The collar joins a robot's last wrist drive to its tool flange. Datum: the drive's mating face; z points to the drive.

- Drive: spigot 49 mm, 5 long; flange 71 mm with 15° flanks and a 66 mm neck, held by a clamp 10 mm wide. Four 4 mm dowels on a 58 mm circle at ±45° and ±105°, 7 mm deep.
- A rubber ring seals on an 86.5 mm land, z = -6 to -8.
- Tool flange: six posts, 85.5 mm across outside, end at z = -17. Six M4 screws on a 75 mm circle, the first at 0°, and four 3 mm dowels on a 79 mm circle at ±53° and ±113°, 5 mm deep.
- A gasket, 86 to 92 mm across, bears at z = -19.
- A circuit board hangs on three M3 studs on a 56 mm circle, the first at 60°.
- Wires pass through the centre.
- The arm's earth passes through the bare faces of the drive's coupling and its clamp.
- Twist 161 N m, bending about 50 N m; hose cleaning.
- 500 a year.

Everything here is round and coaxial, so the collar is turned from 6061-T6 bar, then drilled, tapped and anodised. It is 92 mm across and 19 mm long. The face and flanks of its 71 mm flange are masked and stay bare, because the arm's earth passes there.

The upper end is half of the clamped coupling: a 49 mm bore, the 71 mm flange and its neck. Below it stands the 86.5 mm land for the rubber ring. The lower face has a recess, 85.6 mm across and 2 mm deep, that centres the posts. Its rim carries the gasket.

Dowels take the twist, so the screws only have to clamp. On the 79 mm circle each 3 mm dowel bears 161 / (4 × 0.0395) = 1020 N, or 68 MPa on its 5 mm in the aluminium. The M4 threads are 7 mm deep and their holes 9.1 mm; the drill's point goes 1 mm further, which leaves 0.9 mm of metal under the shoulder at z = -6. The clamp stays 1 mm clear of that shoulder, so this is enough to keep the holes closed, but the drill needs a depth stop.

The model, in build123d:

```python
"""Tool collar."""

import math
from types import SimpleNamespace
from build123d import *

PITCH = {2.5: 0.45, 3: 0.5, 4: 0.7, 5: 0.8, 6: 1, 8: 1.25, 10: 1.5}
TAP_DRILL = {2.5: 2.05, 3: 2.5, 4: 3.3, 5: 4.2, 6: 5, 8: 6.8, 10: 8.5}
EDGE = 0.4  # lead-in on every turned edge
FLANK = 15  # slope of the clamped flanges
LAND = 2  # behind a shoulder: an unbroken seat, of the clamp's diameter, for the seam ring
DOWEL_PLAY = 0.1  # dowels are pressed into the bored half, and slip into the piloted half


def coupling(**sizes):
    """One size of coupling. Its spigot enters 2 mm before the dowels, which are spaced unevenly, so that it seats one way only."""
    c = SimpleNamespace(**sizes)
    c.spigot = c.proud + 2
    return c


COUPLING_S = coupling(name="Small", neck=66, lip=71, tip=2.4, root=0.8, width=10, clamp=86.5, screw=3, seat=4.5, screw_length=12, pilot=49, back=11,
                      dowel=4, dowel_length=10, proud=3, dowel_circle=58, dowel_angles=(45, 105))
BEARING_WIDTH = 7
NOSE_SEAL_WIDTH = 4
BOARD = 1.6
BOARD_SPACER = 3
BRIDGE_PLATE = 3
NUT_PITCH = 0.75
NUT_HEIGHT = 3
RING_NECK = 2.5
RING_WEB = 2
RING_ROOM = 1
SENSOR, RIDE_HEIGHT = 1.1, 0.5  # a sensor's height, and its gap to the track
MOTOR_SHIM, OUTPUT_SHIM = 0.5, 1  # the middle ones of the graded shims that set this gap to 0.1 each way
BUS_VOLTS, GEAR_EFFICIENCY = 48, 0.75


def board_size(peg_offsets, **sizes):
    """One size of drive board. plugs: the middles of their pins; turns: of those that stand turned; post: the tie mount; pad: under the power stage (length, width, y)."""
    board = SimpleNamespace(**sizes)
    pegs = [(Vector(board.plugs[ref]) + Vector(x, y).rotate(Axis.Z, board.turns.get(ref, 0)), size) for ref, offsets in peg_offsets.items() for x, y, size in offsets]
    board.pegs = [(peg.X, peg.Y, size) for peg, size in pegs]
    return board


NANO_FIT_8 = [(-2.59, 0, 1.3)]
WRIST_BOARD = board_size({"J1": NANO_FIT_8, "J2": NANO_FIT_8}, name="Wrist", size=70, circle=62, stagger=7.5, post=(14.5, -2), pad=(30, 9, 18.2),
                         plugs={"J1": (14, -21.5), "J2": (28, -5), "J3": (0, 28.2), "J6": (25.5, 5)}, turns={})


def joint_size(**sizes):
    """One size of joint. z runs along its axis, from the output's mating face to the cap; x points to the housing's stub."""
    j = SimpleNamespace(**sizes)
    j.z_seam = -j.coupling.width / 2 - 1 - LAND
    j.z_skirt = j.z_seam + j.seam_width
    j.z_hub = j.flange - 10
    j.z_pilot = j.flange + 2
    j.z_nose = j.z_pilot - NOSE_SEAL_WIDTH
    j.z_collar = j.z_nose - 1
    j.z_ring = j.flange + j.spline_width
    j.z_hat = j.z_ring + 0.5 + j.ring_width
    j.z_carrier = j.z_hat + j.hat
    j.z_cup = j.z_carrier + j.carrier
    j.z_ledge = j.z_cup + j.cup_flange
    j.z_room = j.z_ledge + j.ledge
    j.z_stack = j.z_cup + 1 + j.winding
    j.z_wall = j.z_stack + j.stack + j.winding + 1
    j.z_rear_bearing = j.z_wall + 3.5
    j.z_brake = j.z_rear_bearing + BEARING_WIDTH
    j.z_encoder = j.z_brake + j.brake_length + RING_ROOM
    j.z_motor_shim = j.z_encoder - RING_NECK - MOTOR_SHIM
    j.z_nut = j.z_motor_shim - NUT_HEIGHT
    j.z_relief = j.z_nut - 2 * NUT_PITCH
    j.z_output_ring = j.z_encoder + RING_WEB + RING_ROOM
    j.z_output_shim = j.z_output_ring - OUTPUT_SHIM
    j.z_shaft_end = j.z_output_shim - RING_ROOM
    j.z_tracks = j.z_output_ring + RING_WEB
    j.z_reader = j.z_tracks + RIDE_HEIGHT + SENSOR
    j.z_plate = j.z_reader + BOARD + BRIDGE_PLATE
    j.z_board = j.z_plate + BOARD_SPACER
    j.reader = j.journal + 31
    j.flats = j.nut + 0.4
    j.motor_seat, j.output_seat = j.nut - 1, j.tube + 1
    j.hub = j.journal + 3.6
    j.bridge_hub = j.tube_bearing + 4
    j.z_tube_end = j.z_board + BOARD + 1
    j.z_cap_boss = j.z_room + j.cap_pillar
    j.tilting = int(j.load_ratings[1] * j.race / 3 // 10 * 10)
    torque_per_amp = math.sqrt(1.5) * BUS_VOLTS / (j.rpm * math.pi / 30)
    j.amps = round(j.holding / ((j.ratio + 1) * GEAR_EFFICIENCY * torque_per_amp), 1)  # in each phase, without end
    return j


SMALL = joint_size(
    name="Small", coupling=COUPLING_S, barrel=94, stub=90, stub_axis=58, stub_face=70, seam_width=4,
    seam_height=34, cap_edge=(56, 12), cap_crown=(37.5, 70, 4), cap_screws=4, cap_screw=2.5, cap_circle=79,
    wall=4, skirt_bore=88, ledge=5, cap_pillar=65, cap_rib=7, key_slot=(14, 4),
    frame=20, ratio=160, rated=64, holding=95, average=64, peak=120, speed=210, reducer_grams=(73, 154, 238, 81, 32, 38), flange=7, teeth=50.8, spline=65, spline_width=8.5,
    build="made to order with a slim flange", load_ratings=(5.6, 8.6),
    ring=86, ring_width=14.5, race=67, brim=67, roller=2.5, ring_circle=79, ring_screws=8, screw=3, stack_screw=2.5, hat=3, cords=(0.6, 1),
    output_screws=12, output_screw=3, output_circle=58, output_screw_length=20, ring_screw_length=25, stack_screw_length=25, carrier=3, cup_flange=5, cup=72,
    stator=68, stack=13, winding=4, rim=2, air_gap=44, rotor=32, slots=18, poles=20, torque=0.86, rpm=6450, motor_grams=(135, 95, 70),
    journal=25, bearing=37, seal=40, nose=22, nose_seal=28, shaft_bore=19, nut=22, hub_flats=4, tube=16, tube_bore=14, tube_bearing=22, press=0.04, waves=3, wave_sheet=0.45,
    brake=54, brake_length=11, brake_circle=47, brake_screw=2.5, brake_grip=7.5, brake_screw_length=12, brake_torque=1, brake_grams=130,
    bridge=69, bridge_bore=57, bridge_flat=23, bridge_circle=62, bridge_screw_length=25, board=WRIST_BOARD, lead_hole=6, motor_wire="AWG20 silicone",
)
TOOL_COLLAR = 92
LIGHT_TOP = -19
TOOL_POSTS = 85.6
TOOL_PILOT = 2
TOOL_SCREWS = 6
TOOL_SCREW = 4
TOOL_CIRCLE = 75
TOOL_DOWELS = SimpleNamespace(dowel=3, dowel_length=8, proud=3, dowel_circle=79, dowel_angles=(53, 113))  # beside four of the screws: they clock the flange and carry its torque
TOOL_BOARD_CIRCLE = 56
DOWN = (Align.CENTER, Align.CENTER, Align.MAX)


def polar(radius, angle, z=0):
    return (radius * math.cos(math.radians(angle)), radius * math.sin(math.radians(angle)), z)


def bolt_circle(diameter, count, z=0, start=None):
    """Evenly spaced places; the first lies half a step from +x unless start says otherwise."""
    first = 180 / count if start is None else start
    return [polar(diameter / 2, first + k * 360 / count, z) for k in range(count)]


def segments(points, edge=EDGE):
    """A closed outline as (start, end, centre of the arc or None). A point's third number is its blend radius; square outside corners get a chamfer of edge."""
    corners = [Vector(p[0], p[1]) for p in points]
    sense = math.copysign(1, sum(a.cross(b).Z for a, b in zip(corners, corners[1:] + corners[:1])))
    turns = []
    for k, (point, here) in enumerate(zip(points, corners)):
        before, after = corners[k - 1] - here, corners[(k + 1) % len(corners)] - here
        a, b = before.normalized(), after.normalized()
        half = math.acos(max(-1, min(1, a.dot(b)))) / 2
        if len(point) == 3 and point[2]:
            run = point[2] / math.tan(half)
            turns.append((here + a * run, here + b * run, here + (a + b).normalized() * (point[2] / math.sin(half))))
        elif len(point) == 2 and edge and abs(a.dot(b)) < 0.05 and b.cross(a).Z * sense > 0:
            run = min(edge, 0.4 * before.length, 0.4 * after.length)
            turns.append((here + a * run, here + b * run, None))
        else:
            turns.append((here, here, None))
    joined = [part for turn, following in zip(turns, turns[1:] + turns[:1]) for part in (turn, (turn[1], following[0], None))]
    return [part for part in joined if (part[1] - part[0]).length > 1e-6]


def outline(points, edge=EDGE):
    """The half section of a round piece, from (radius, z) points, as a face in the XZ plane."""
    edges = []
    for start, end, centre in segments(points, edge):
        if centre is None:
            edges.append(Edge.make_line(start, end))
        else:
            middle = centre + ((start + end) / 2 - centre).normalized() * (start - centre).length
            edges.append(Edge.make_three_point_arc(start, middle, end))
    return Plane.XZ * Face(Wire(edges))


def drill(diameter, depth):
    """A hole down from each current location."""
    Cylinder(diameter / 2, depth, align=DOWN, mode=Mode.SUBTRACT)


def tap(size, depth):
    """A blind thread down from each current location, drilled three pitches deeper."""
    drill(size, depth)
    drill(TAP_DRILL[size], depth + 3 * PITCH[size])


def from_below(places):
    return Locations(*[Location(place, (180, 0, 0)) for place in places])


def shoulder(c):
    """How far a coupling's shoulder lies behind its mating face."""
    return c.width / 2 + 1


def lip(c, face, way):
    """A coupling's flange from its mating face to its neck. way: 1 if the piece lies toward +z."""
    root = c.tip + (c.lip - c.neck) / 2 * math.tan(math.radians(FLANK))
    return [(c.lip / 2, face), (c.lip / 2, face + way * c.tip), (c.neck / 2, face + way * root)]


def socket_end(c, face):
    """The bored half of a coupling, from its pilot to its shoulder; the piece lies toward -z."""
    return [(c.pilot / 2, face), *lip(c, face, -1), (c.neck / 2, face - shoulder(c), c.root)]


def seam_land(c, face):
    """The step behind a bored half's shoulder, on which a seam ring seals."""
    return [(c.clamp / 2, face - shoulder(c)), (c.clamp / 2, face - shoulder(c) - LAND)]


def dowel_places(c, z=0):
    return [polar(c.dowel_circle / 2, side * angle, z) for angle in c.dowel_angles for side in (1, -1)]


def dowel_hole(c, slip=False):
    """Diameter and depth of the hole that a dowel is pressed into, or slips into."""
    return (c.dowel + DOWEL_PLAY, c.proud + 1) if slip else (c.dowel, c.dowel_length - c.proud + 0.5)


def dowel_holes(c, face, slip=False):
    """Blind reamed holes in the mating face whose outward normal is the z of face."""
    with Locations(*[face * Pos(place) for place in dowel_places(c)]):
        drill(*dowel_hole(c, slip))


COLLAR_FLOOR = Pos(0, 0, LIGHT_TOP + TOOL_PILOT)  # the flange's posts stand on it


def tool_collar_profile():
    c, recess = COUPLING_S, LIGHT_TOP + TOOL_PILOT
    return [*socket_end(c, 0), *seam_land(c, 0), (TOOL_COLLAR / 2, SMALL.z_seam), (TOOL_COLLAR / 2, LIGHT_TOP), (TOOL_POSTS / 2, LIGHT_TOP), (TOOL_POSTS / 2, recess), (c.pilot / 2, recess)]


with BuildPart() as collar:
    revolve(outline(tool_collar_profile()), Axis.Z)
    dowel_holes(COUPLING_S, Pos())
    dowel_holes(TOOL_DOWELS, COLLAR_FLOOR * Rot(180, 0, 0))
    with from_below(bolt_circle(TOOL_CIRCLE, TOOL_SCREWS, LIGHT_TOP + TOOL_PILOT, 0)):
        tap(TOOL_SCREW, 7)
    with from_below(bolt_circle(TOOL_BOARD_CIRCLE, 3, LIGHT_TOP + TOOL_PILOT)):
        tap(3, 7)

result = collar.part
```
